Glue drips and dust must stay off the belt and rails below a robot's moving table. This long cover stands still while the table's saddle passes beneath it and two cheeks pass beside it. Heights are from the bench: saddle top 183 mm, table underside 200 mm. The cheeks' inner faces are 61 mm either side of the centre line. The cover fixes to two end blocks, whose outer faces lie at 56.5 and 1,003.5 mm from the front datum. Each has M4 threads 35 mm either side of centre, at height 177 mm. The deck below has its top at 170 mm and must be able to lift 2 mm. The motor's four screws, on a 47.14 mm square centred at 960 mm, need a key from above. Build rate: 200 a year.

The cover spans about 950 mm in a 17 mm gap, held only at its ends, so sag decides its shape. A flat 1.5 mm steel strip would sag about 20 mm and rub on the saddle. Lips 10 mm deep along both sides raise the stiffness enough to bring that down to about 1 mm. There are 3 mm between the lips and the saddle.

The top lies at 196 mm, 4 mm under the table. At 116 mm wide, it leaves 3 mm to each cheek.

Each end slopes down over a 10 mm bevel to a tab with two 4.5 mm screw holes. The tabs stop at 172.3 mm, just above the lifted deck. Four 8 mm holes let a key through to the motor screws.

It is laser cut, edge-broken, bent and powder coated. A firm push at mid-span will still press it onto the saddle.

CAD program (CadQuery, mm):

```python
"""Y strip."""

import math
import cadquery as cq

BOTH = (-1, 1)
CLEAR = {3: 3.4, 4: 4.5, 5: 5.5, 6: 6.6, 8: 9.0}
THICK = 1.5
SEAM = 0.3
EDGE_BREAK = 0.25  # covers too large to tumble have their cut edges broken before they are coated
DECK_Z = 170
DECK_LIFT = 2
STRIP_HALF, STRIP_YS, STRIP_Z, STRIP_BEVEL, STRIP_LIP = 58, (55, 1005), 196, 10, 10
STRIP_SCREW_X, STRIP_SCREW_Z = 35, 177
MOTOR_HOLES = 47.14
MOTOR_Y = 960


def rounded(plane, points, length, along, radius):
    """A prism with all its edges along the bend rounded, except the lowest ones."""
    return plane.polyline(points).close().extrude(length).edges(f"|{along}").edges("not <Z").fillet(radius)


def fold(plane, outer, inner, length, along):
    """Bent sheet that runs along X or Y, open at the bottom, with its cut edges broken."""
    sheet = rounded(plane, outer, length, along, 2 * THICK).cut(rounded(plane, inner, length, along, THICK))
    return break_edges(sheet, along, THICK, EDGE_BREAK)


def break_edges(cover, along, t, size):
    """Chamfers a sheet's cut edges on both faces. The break on short edges is not drawn"""
    cut = cover.faces(f"<{along} or >{along} or <Z")
    return cut.edges().filter(lambda edge: abs(edge.Length() - t) > 0.001).chamfer(size)


(front, rear), knee, low = STRIP_YS, STRIP_Z - STRIP_BEVEL, DECK_Z + DECK_LIFT + SEAM
flat = (front + STRIP_BEVEL + 2, rear - STRIP_BEVEL - 2)
half = STRIP_HALF - 2 * THICK
miter = THICK * math.tan(math.radians(22.5))

strip = fold(
    cq.Workplane("YZ", origin=(-half, 0, 0)),
    [
        (rear, low),
        (rear, knee),
        (rear - STRIP_BEVEL, STRIP_Z),
        (front + STRIP_BEVEL, STRIP_Z),
        (front, knee),
        (front, low),
    ],
    [
        (rear - THICK, low),
        (rear - THICK, knee - miter),
        (rear - STRIP_BEVEL - miter, STRIP_Z - THICK),
        (front + STRIP_BEVEL + miter, STRIP_Z - THICK),
        (front + THICK, knee - miter),
        (front + THICK, low),
    ],
    2 * half,
    "X",
)

lip_low, lip_in = STRIP_Z - STRIP_LIP, STRIP_HALF - THICK
lips = fold(
    cq.Workplane("XZ", origin=(0, flat[1], 0)),
    [(STRIP_HALF, lip_low), (STRIP_HALF, STRIP_Z), (-STRIP_HALF, STRIP_Z), (-STRIP_HALF, lip_low)],
    [(lip_in, lip_low), (lip_in, STRIP_Z - THICK), (-lip_in, STRIP_Z - THICK), (-lip_in, lip_low)],
    flat[1] - flat[0],
    "Y",
)

screw_holes = (
    cq.Workplane("XZ", origin=(0, rear, 0))
    .pushPoints([(s * STRIP_SCREW_X, STRIP_SCREW_Z) for s in BOTH])
    .circle(CLEAR[4] / 2)
    .extrude(rear - front)
)
# a key reaches the motor's screws
key_holes = (
    cq.Workplane("XY", origin=(0, MOTOR_Y, STRIP_Z))
    .rarray(MOTOR_HOLES, MOTOR_HOLES, 2, 2)
    .circle(8 / 2)
    .extrude(-THICK)
)

result = strip.union(lips).cut(screw_holes).cut(key_holes)
```
